Three upright UV-C tubes need a mirror behind and beside them that sends their light forward and shields everything behind. We build 20 robots a year, one in each.

Origin: the centre tube's axis at the lower shelf's top; x forward, y left.
- Tubes: 16 mm across, at y = 0 and ±55. Their holders stand 18 mm high on the shelf, and hang as far down from the top plate.
- Shelf to top plate: 1,186 mm. The front sheet's inner face is at x = 65.
- Five ribs behind, front faces at x = −26, with M4 threads at y = ±27.5 and z = 44, 383, 559, 829, 1,114. Their arms leave ±88 free at x = −2 and ±89 at x = 47.
- Lamp leads pass at y = 0 and ±49, z = 9 and 1,177, in grommets for 10 mm holes.
- An M4 earth screw at y = 27.5, z = 337.

It carries only itself, in strong UV-C and lamp warmth.

Aluminium reflects UV-C well, while stainless steel and white paint absorb most of it. So I use bright 1050 sheet, 1 mm thick. It is laser-cut and folded with its protective film on.

A true curve would need a forming tool. Four bends make a trough that does nearly the same work. The back is 124 mm wide and lies on the ribs. A 45° facet on each side turns sideways light forward, and the side walls run on to x = 63.5, which leaves 1.5 mm to the front sheet. The bright back stands 17 mm behind the tubes' glass.

The length is 1,185 mm, half a millimetre short at each end so that it jams against neither shelf nor top plate. The lamp holders bar its way once the top plate is on, so it goes in before that: from the front, 25 mm up to pass over the lower holders, and then down. Ten 5.5 mm holes take the M4 rib screws with room to adjust. Six 10 mm holes pass the leads, and one of 4.5 mm takes the earth screw.

The model, in FreeCAD:

```python
"""Reflector. The origin is the robot's, on the floor: the brief's lies at x = 53, y = 0, z = 388."""

import math

import FreeCAD as App
import Part
from FreeCAD import Vector

REFLECTOR_T = 1
DECK_Z = 355
DECK_T = 5
FOOT_T = 5
FOOT_Z = DECK_Z + DECK_T
FOOT_TOP = FOOT_Z + FOOT_T
RIB_Z = (420, 759, 935, 1205, 1490)
FLANGE_HOLE = 12
REFLECTOR_SCREW_Y = 27.5
TUBE_L = 1149
PILLAR_H = 20
HOLDER_H = 18
HOLDER_ENTRY = 9
LEAD_HOLE_Y = 49
SHELF_Z, SHELF_T = FOOT_TOP + PILLAR_H, 3
SHELF_TOP = SHELF_Z + SHELF_T
HEAD_Z = SHELF_TOP + 2 * HOLDER_H + TUBE_L + 1
REFLECTOR = [(27, 62), (51, 86), (116.5, 87.5)]
REFLECTOR_EARTH = (REFLECTOR_SCREW_Y, 725)
CLEAR = {3: 3.4, 4: 4.5, 5: 5.5, 6: 6.6, 8: 9}
FORE = Vector(1, 0, 0)

LEAD_HOLES = [(y, z) for z in (SHELF_TOP + HOLDER_ENTRY, HEAD_Z - HOLDER_ENTRY) for y in (-LEAD_HOLE_Y, 0, LEAD_HOLE_Y)]


def holes(d, points, z0=-1, z1=8):
    """Drills through the reflector's back at points (y, z), from z0 to z1 along x from its rear face."""
    return [Part.makeCylinder(d / 2, z1 - z0, Vector(REFLECTOR[0][0] + z0, y, z), FORE) for y, z in points]


def rounded(points, z):
    """A face at height z through corners (x, y) or (x, y, radius)."""
    corners = [Vector(p[0], p[1], z) for p in points]
    bends = []
    for i, p in enumerate(points):
        corner = corners[i]
        if len(p) == 2:
            bends.append([corner])
            continue
        r = p[2]
        u = (corners[i - 1] - corner).normalize()
        v = (corners[(i + 1) % len(corners)] - corner).normalize()
        half = u.getAngle(v) / 2
        start = corner + u * (r / math.tan(half))
        middle = corner + (u + v).normalize() * (r / math.sin(half) - r)
        end = corner + v * (r / math.tan(half))
        bends.append([start, middle, end])
    edges = []
    for bend, following in zip(bends, bends[1:] + bends[:1]):
        if len(bend) == 3:
            edges.append(Part.Arc(*bend).toShape())
        edges.append(Part.makeLine(bend[-1], following[0]))
    return Part.Face(Part.Wire(edges))


def symmetric(half):
    """An outline from its left half."""
    return [*half, *[(p[0], -p[1], *p[2:]) for p in reversed(half) if p[1]]]


def folded(points, t, z0, z1, r=None):
    """Bent sheet: one face runs through the points and the thickness lies to its left; r is the inside radius."""
    r = r or t
    spots = [Vector(*p, 0) for p in points]
    lefts = [Vector(0, 0, 1).cross(b - a).normalize() for a, b in zip(spots, spots[1:])]
    near, far = [], []
    for p, a, b in zip(spots, [lefts[0], *lefts], [*lefts, lefts[-1]]):
        q, turn = p + (a + b) * (t / (1 + a.dot(b))), a.cross(b).z
        radii = [(), ()] if abs(turn) < 1e-6 else [(r + t,), (r,)][::1 if turn > 0 else -1]
        near.append((p.x, p.y, *radii[0]))
        far.append((q.x, q.y, *radii[1]))
    return rounded(near + far[::-1], z0).extrude(Vector(0, 0, z1 - z0))


trough = folded(symmetric(REFLECTOR[::-1]), REFLECTOR_T, SHELF_TOP + 0.5, HEAD_Z - 0.5, 2)
drills = holes(CLEAR[5], [(s * REFLECTOR_SCREW_Y, z + FLANGE_HOLE) for z in RIB_Z for s in (1, -1)], -1, 2)
drills += holes(10, LEAD_HOLES, -1, 2)
drills += holes(CLEAR[4], [REFLECTOR_EARTH], -1, 2)

result = trough.cut(drills)
Part.show(result)
```
